Under a camera drone run several 12 mm tubes with open, sawn ends at hand height for anyone fitting equipment. Each end needs a closure that keeps out dirt and water and covers the edge.

- Tube: 12 mm outside, 1.5 mm wall; some are laminate, some anodised aluminium.
- Free length on the tube before the nearest clamp: 6.8 mm at the shortest.
- Fitted and removed by hand, because the tubes are drawn out for repair.
- It must stay on under vibration, outdoors, in sun and frost.
- Eight per aircraft, 40,000 a year.

I put it over the tube, since the edge to be covered is the outer one. EPDM stands sun and frost, and its stretch does the fastening: the bore is 11.7 mm on a 12 mm tube, 2.5 % of stretch, which holds against vibration and still comes off by hand.

The cap reaches 6.5 mm along the tube, which just fits the shortest free length. Its mouth opens to 12.6 mm over the last half millimetre, so that it starts easily on a sawn end. The wall is 1.4 mm, and the closed end is 2 mm thick with a rounded rim.

It is pressed from a charge of rubber in a mould that parts at the mouth. The outside has 1° of draft, and the core simply pulls out of the bore.

The model, in CadQuery:

```python
"""Rail cap."""

import math
import cadquery as cq

DRAFT = 0.6
GRIP = 0.3  # stretch or squeeze of a rubber cap on its tube
RAIL_D = 12


def lean(depth, draft=DRAFT):
    return depth * math.tan(math.radians(draft))


d = RAIL_D
wall = 1.4
depth = 6.5
crown = 2

r = d / 2 + wall
top_r = r - lean(depth, 1)

cap = (
    cq.Workplane("XZ")
    .moveTo(0, crown)
    .lineTo(0, 0)
    .lineTo((d - GRIP) / 2, 0)
    .lineTo((d - GRIP) / 2, 0.5 - depth)
    .lineTo(d / 2 + 0.3, -depth)
    .lineTo(r, -depth)
    .lineTo(top_r, 0)
    .threePointArc((r * 0.9 - lean(depth, 1), crown * 0.7), (top_r - crown, crown))
    .close()
    .revolve(360, (0, 0, 0), (0, 1, 0))
)

result = cap
```
